- One of three cups that spin an anemometer, which tells a solar tracker when to lie flat.
- Hub: 30 in diameter, turning about an upright axis. Each cup has a radial socket in it, 5.1 in diameter and 9 deep.
- Wind up to 27 m/s. A cup's centre runs at up to 0.4 of the wind's speed, and the counter is good for 2000 rpm.
- All three must weigh and catch the same, or the rotor shakes.
- Full sun, frost and rain for years.
- Needed: 900 a year.

Three equal cups call for a mould, and years of sun call for ASA. Cup and arm come out as one piece.

The cup is a half ball, 40 across with a 1.5 wall and a 3 mm straight rim. Its centre runs 70 from the axis: at 0.4 x 27 = 10.8 m/s that is about 1470 rpm, inside the counter's range.

A solid 5 mm arm would be three times as thick as the cup's wall, and would cool slowly and sink. Two crossed ribs, 1.5 thick and 5 across, keep the wall even and still fill the round socket, where they are glued. The load is small: near 0.8 N of drag, 55 mm out from the hub, bends the arm to about 7 MPa.

The arm leaves the cup where ball and rim meet, so the mould can part along its middle.

The model, in OpenSCAD:

```openscad
// Wind cup. A half ball with a short rim; the arm, two crossed ribs, leaves it at the ball's middle.
// Drawn mouth down on z = 0, about the cup's own middle. The hub's axis, upright in use, lies along y here, at x = -CUP_R and z = CUP_RIM.

$fn = 96;

CUP_D = 40;
CUP_WALL = 1.5;
CUP_R = 70;
CUP_ARM_D = 5;
CUP_ARM_ROOT = 6;
CUP_RIM = 3;

eps = 0.01;

module arm() {
    translate([CUP_ARM_ROOT - CUP_R, 0, CUP_RIM])
        rotate([90, 0, 90])
            linear_extrude(CUP_R - CUP_ARM_ROOT)
                intersection() {
                    union()
                        for (turn = [0, 90])
                            rotate(turn)
                                square([2 * CUP_ARM_D, CUP_WALL], center = true);
                    circle(d = CUP_ARM_D);
                }
}

// Half ball on a straight rim, lengthened downwards by below
module ball(r, below = 0) {
    rotate_extrude()
        polygon(concat(
            [[0, -below], [r, -below]],
            [for (i = [0 : $fn / 4])
                let (a = i * 360 / $fn)
                [r * cos(a), CUP_RIM + r * sin(a)]]
        ));
}

difference() {
    union() {
        arm();
        ball(CUP_D / 2);
    }
    ball(CUP_D / 2 - CUP_WALL, below = eps);
}
```
